- First reduction after the motor in a small servo: 48:11 in, 5:1 out to the second gear.
- Runs on a fixed steel pin, 1.5 mm. Datum: pin axis; z = 0 at the top of the 4.4 mm thrust boss under it. The deck is at z = -1.7.
- Motor pinion: brass, 11 teeth, module 0.3, 20°, shift 0.4, centres 8.85 mm, z = -1.3 to 1.2.
- Second gear: acetal, 50 teeth, module 0.3, 20°, centres 9.2 mm, z = 1.3 to 3.0. It sweeps over this gear's wheel.
- The third gear rests on this one at z = 3.3.
- Tooth forces at stall on 6 V: 1.8 N in, 7.7 N out. Speed up to 3,150 rpm.
- Light grease, damp air, 0 to 40 °C. Noise matters to buyers.
- Quantity: 100,000 a year.

This is the fastest gear of the train, so noise and wear count as much as strength. PA6 is tough, runs quietly on brass, and is a different plastic from the acetal wheel it drives. It is moulded with both sets of teeth on one bore.

PA6 swells in damp air. Half a percent on a 14.7 mm wheel is 0.04 mm in radius and takes up about 0.03 mm of backlash, so the wheel's teeth are thinned by 0.08 mm.

The wheel has 48 teeth, 1.6 mm thick, and stays 0.3 mm below the second gear. A recess 6.0 mm across and 0.6 mm deep lets it sit down round the thrust boss. The 10-tooth pinion rises to z = 3.3 and leaves 0.5 mm of wall over the 1.53 mm bore. Its roots see an estimated 45 MPa at stall on 6 V. Damp PA6 yields at about that at 23 °C, but at only some 35 MPa at 40 °C, so the gear as drawn is too weak for a stall in the warm. It must be moulded in acetal, which yields at about 55 MPa at 40 °C, damp or dry; the teeth can stay as they are. Acetal wears faster than PA6 on the acetal second gear and can squeak where the grease has gone, so the acetal gear is still to be tested for wear and noise, and stalled on 6 V at 40 °C, before it goes into production. Three gates underneath keep the wheel round.

The part in build123d (millimetres):

```python
"""First gear. Here z = 0 is the wheel's underside, which lies at z = -0.6 in the brief."""

import math
from collections import namedtuple
from build123d import *

FREE_DRAFT = 3
ON_FLOOR = (Align.CENTER, Align.CENTER, Align.MIN)
LEAD_IN = 0.3
Mesh = namedtuple("Mesh", "module pinion wheel centres shift addendum backlash")
MESH_1 = Mesh(0.3, 11, 48, 8.85, 0.4, 0.95, (0, 0.08))
MESH_2 = Mesh(0.3, 10, 50, 9.2, 0.4, 0.95, (0, 0.05))
PRESSURE_ANGLE, ROOT_CLEARANCE = 20, 0.25  # the clearance is in modules
PIN_D = 1.5
GEAR_PLAY = 0.03
GEAR_BORE = PIN_D + GEAR_PLAY
WHEEL_GAP = 0.3
EDGE_R = 0.3
GEAR_1_FACE, GEAR_1_RECESS_D, GEAR_1_RECESS_H = 1.6, 6.0, 0.6
GEAR_2_FACE = 1.7
GEAR_1_H = GEAR_1_FACE + GEAR_2_FACE + 2 * WHEEL_GAP
GATES = 3
DIMPLE_D = 1.5
DIMPLE_H = 0.2
GEAR_1_GATE_R = 4.2


def level(z):
    return Plane.XY.offset(z)


def edges_at(part, z):
    return part.edges().filter_by(lambda e: abs(e.bounding_box().min.Z - z) < 1e-3 and abs(e.bounding_box().max.Z - z) < 1e-3)


def disc(z, d, *spots):
    with BuildSketch(level(z)) as sketch:
        with Locations(*(spots or [(0, 0)])):
            Circle(d / 2)
    return sketch.sketch


def lead_in(z, d, way, *spots, size=LEAD_IN):
    """Cones that chamfer the mouths of holes at height z; way is +1 where the hole runs upward from its mouth."""
    with BuildPart() as cones:
        extrude(disc(z, d + 2 * size, *spots), amount=way * size, taper=45)
    return cones.part


def polar(radius, angle):
    return radius * math.cos(angle), radius * math.sin(angle)


def involute(angle):
    return math.tan(angle) - angle


def wheel_shift(mesh):
    """The profile shift that closes the mesh at its centres."""
    pressure, count = math.radians(PRESSURE_ANGLE), mesh.pinion + mesh.wheel
    working = math.acos(mesh.module * count / 2 * math.cos(pressure) / mesh.centres)
    return (involute(working) - involute(pressure)) * count / 2 / math.tan(pressure) - mesh.shift


def root_radius(mesh, count, shift):
    return mesh.module * (count / 2 + shift - mesh.addendum - ROOT_CLEARANCE)


def pinion_tip_r(mesh):
    return mesh.centres - root_radius(mesh, mesh.wheel, wheel_shift(mesh)) - mesh.module * ROOT_CLEARANCE


def wheel_tip_r(mesh):
    return mesh.centres - root_radius(mesh, mesh.pinion, mesh.shift) - mesh.module * ROOT_CLEARANCE


def teeth(z, mesh, count, shift, tip_r, backlash, turn):
    """Involute spur teeth; one full radius joins the two flanks of each gap. One tooth lies turn pitches from -y."""
    pressure, pitch = math.radians(PRESSURE_ANGLE), 2 * math.pi / count
    base_r, root_r = mesh.module * count / 2 * math.cos(pressure), root_radius(mesh, count, shift)
    half_tooth = (math.pi / 2 + 2 * shift * math.tan(pressure) - backlash / mesh.module) / count + involute(pressure)
    half_gap, fillet_r = pitch / 2 - half_tooth, mesh.module
    for _ in range(40):
        lean = math.acos(base_r / (root_r + fillet_r))
        fillet_r = base_r * (involute(lean) + half_gap)
    first, last = lean - half_gap, math.tan(math.acos(base_r / tip_r))
    rolls = [first + (last - first) * k / 5 for k in range(6)]
    flank = [(base_r * math.hypot(1, roll), half_tooth - roll + math.atan(roll)) for roll in rolls]
    outline = []
    for k in range(count):
        middle = -math.pi / 2 + (k + turn) * pitch
        rising, falling = ([polar(r, middle + side * half) for r, half in flank] for side in (-1, 1))
        outline += [Edge.make_spline([Vector(p) for p in rising]),
                    Edge.make_three_point_arc(rising[-1], polar(tip_r, middle), falling[-1]),
                    Edge.make_spline([Vector(p) for p in falling[::-1]]),
                    Edge.make_three_point_arc(falling[0], polar(root_r, middle + pitch / 2), polar(flank[0][0], middle + pitch - flank[0][1]))]
    return level(z) * Face(Wire(outline))


def pinion_teeth(z, mesh):
    return teeth(z, mesh, mesh.pinion, mesh.shift, pinion_tip_r(mesh), mesh.backlash[0], mesh.pinion % 2 / 2)


def wheel_teeth(z, mesh):
    return teeth(z, mesh, mesh.wheel, wheel_shift(mesh), wheel_tip_r(mesh), mesh.backlash[1], 0.5)


def gate_spots(radius):
    return [polar(radius, math.pi / 2 + 2 * math.pi * k / GATES) for k in range(GATES)]


def dimples(z, way, radius):
    """The hollows round a gear's gates in the face at z; way is +1 where they run upward into the gear."""
    with BuildPart() as part:
        extrude(disc(z, DIMPLE_D, *gate_spots(radius)), amount=way * DIMPLE_H, taper=20)
    return part.part


with BuildPart() as part:
    extrude(wheel_teeth(0, MESH_1), amount=GEAR_1_FACE, dir=(0, 0, 1))
    extrude(pinion_teeth(GEAR_1_FACE, MESH_2), amount=GEAR_1_H - GEAR_1_FACE, dir=(0, 0, 1))
    extrude(disc(0, GEAR_1_RECESS_D), amount=GEAR_1_RECESS_H, taper=FREE_DRAFT, mode=Mode.SUBTRACT)
    fillet(edges_at(part, GEAR_1_RECESS_H), EDGE_R)
    Cylinder(GEAR_BORE / 2, GEAR_1_H, align=ON_FLOOR, mode=Mode.SUBTRACT)
    add(lead_in(GEAR_1_RECESS_H, GEAR_BORE, 1), mode=Mode.SUBTRACT)
    add(dimples(0, 1, GEAR_1_GATE_R), mode=Mode.SUBTRACT)

result = part.part
```
